- Job: the shank of a vacuum pick-up nozzle. It clips into a holder and guides a sprung tip. Heights run from the nose.
- Holder: taper 3.6 to 6.0 mm diameter over 6.6; straight to 7.5; ball groove, root 4.6 from 8.2 to 8.9; 6.0 again at 10.0, and never more.
- Tip's stem: 3.186 mm, hollow 2.2. Its end tapers to 2.7 over 1.3 mm and stands at 3.3 at rest, 1.3 when fully pushed in, where it must stop. Play 0.012 to 0.016, for which stems are paired with bores after blackening; sealed over at least 3 mm.
- Cross pin in the stem: 1.5 × 5.5 mm, full diameter to 2.6 from the axis; at 12.4 at rest, where it must stop. It may turn 0.6° each way.
- Spring: 4.3 mm outside, seated at 13.9.
- Loads: 15 N pull through the pin, 15 N push through the stem.
- Vacuum to -80 kPa through the nose; dust, flux, alcohol.
- 10,000 a year.

The outside is given by the holder, so the work lies in the bore and slots. The part is turned from 42CrMo4 bar, slotted, then nitrided for wear, which hardly moves the slots. The taper is ground and the bore honed, and the part is blackened last.

The bore is 3.2 mm, giving 0.014 of play. Below the slots it seals the stem over 4.65 mm at rest. Its last 0.5 mm stays as drilled at 3.0. The hone can't run out into that, so the honed length may end slightly tight; the stem's full diameter stops 0.8 mm short of its end, and only the tapered end goes further. The step at 1.3 down to the 2.2 port is the inner stop.

Two slots 3.9 mm long take the pin. Their outer ends stop it at rest, and 0.4 mm is left over when the stem meets the step. One slot is 1.53 wide and holds the turn to about 0.5°. The other is 1.7 wide, so the pin can't bind between two keys.

A 4.7 mm recess, 0.6 deep, centres the spring within 0.2 mm.

The model, in FreeCAD:

```python
"""Body."""

import FreeCAD as App
import Part
from FreeCAD import Vector

EDGE_BREAK = 0.1
CORNER_ROUND = 0.25  # inside corners of ball groove
PASSAGE_D = 2.2  # air way through the tip's stem and the body
STROKE = 2.0
PIN_D = 1.5
PIN_Z = 12.4
BODY_D = 6.0
BODY_L = 14.5
NOSE_D = 3.6
NOSE_ROUND = 0.5
TAPER_TOP = 6.6
LAND_TOP = 7.5
ROOT_D = 4.6
ROOT_BOTTOM = 8.2
ROOT_TOP = 8.9
COLLAR_BOTTOM = 10.0
RECESS_D = 4.7
RECESS_DEPTH = 0.6
BORE_D = 3.2
BORE_LEAD = 0.1
FOOT_D = 3.0  # the bore's end, left as drilled
FOOT_H = 0.5
SLOT_W = PIN_D + 0.03  # a running fit, which keys the tip to the shank
FAR_SLOT_W = 1.7  # only a stop: its flanks stand clear, so that the pin can't bind between two keys
SLOT_L = 3.9
SLOT_CHAMFER = 0.25
FLANGE_Z = 18.3  # underside of the tip's flange, where its stem begins, over the body's nose at rest
STEM_L = 15.0  # covers the slots over the whole stroke
SEAT_Z = BODY_L - RECESS_DEPTH
STOP_Z = FLANGE_Z - STEM_L - STROKE
SLOT_Z = PIN_Z + (PIN_D - SLOT_L) / 2  # its middle; at rest the pin bears on its outer end


def corner(solid, d, z):
    """The circular edge of a turned solid at diameter d and height z."""
    return [e for e in solid.Edges
            if isinstance(e.Curve, Part.Circle)
            and abs(e.Curve.Radius - d / 2) < 1e-5
            and abs(e.Curve.Center.z - z) < 1e-5][0]


def slot(side, width):
    """Cutter for a chamfered slot, from the axis out through the +y (side 1) or -y (side -1) crest."""
    r = width / 2
    low = SLOT_Z - SLOT_L / 2 + r
    crest = BODY_D / 2
    profile = [(0, 0), (r, 0), (r, crest - SLOT_CHAMFER),
               (r + 2 * SLOT_CHAMFER, crest + SLOT_CHAMFER), (0, crest + SLOT_CHAMFER), (0, 0)]
    half = Part.Face(Part.makePolygon([Vector(x, side * y, low) for x, y in profile]))
    right = half.extrude(Vector(0, 0, SLOT_L - width))
    left = right.mirror(Vector(0, 0, 0), Vector(1, 0, 0))
    bottom = half.revolve(Vector(0, 0, low), Vector(0, 1, 0), 180)
    top = bottom.mirror(Vector(0, 0, SLOT_Z), Vector(0, 0, 1))
    return right.multiFuse([left, bottom, top]).removeSplitter()


half = [
    (NOSE_D / 2, 0), (BODY_D / 2, TAPER_TOP), (BODY_D / 2, LAND_TOP),  # taper and land
    (ROOT_D / 2, ROOT_BOTTOM), (ROOT_D / 2, ROOT_TOP),  # ball groove
    (BODY_D / 2, COLLAR_BOTTOM), (BODY_D / 2, BODY_L - EDGE_BREAK), (BODY_D / 2 - EDGE_BREAK, BODY_L),  # collar
    # Spring recess and guide bore; the step to the vacuum port ends the stroke
    (RECESS_D / 2, BODY_L), (RECESS_D / 2, SEAT_Z),
    (BORE_D / 2 + BORE_LEAD, SEAT_Z), (BORE_D / 2, SEAT_Z - BORE_LEAD),
    (BORE_D / 2, STOP_Z + FOOT_H), (FOOT_D / 2, STOP_Z + FOOT_H),
    (FOOT_D / 2, STOP_Z), (PASSAGE_D / 2, STOP_Z),
    (PASSAGE_D / 2, EDGE_BREAK), (PASSAGE_D / 2 + EDGE_BREAK, 0),
]
section = Part.Face(Part.makePolygon([Vector(x, 0, z) for x, z in half + half[:1]]))
body = section.revolve(Vector(0, 0, 0), Vector(0, 0, 1), 360)
body = body.makeFillet(NOSE_ROUND, [corner(body, NOSE_D, 0)])
body = body.makeFillet(CORNER_ROUND, [corner(body, ROOT_D, z) for z in (ROOT_BOTTOM, ROOT_TOP)])

for side, width in ((-1, SLOT_W), (1, FAR_SLOT_W)):
    body = body.cut(slot(side, width))  # the chamfer runs out on the groove's flank

result = body.removeSplitter()
Part.show(result)
```
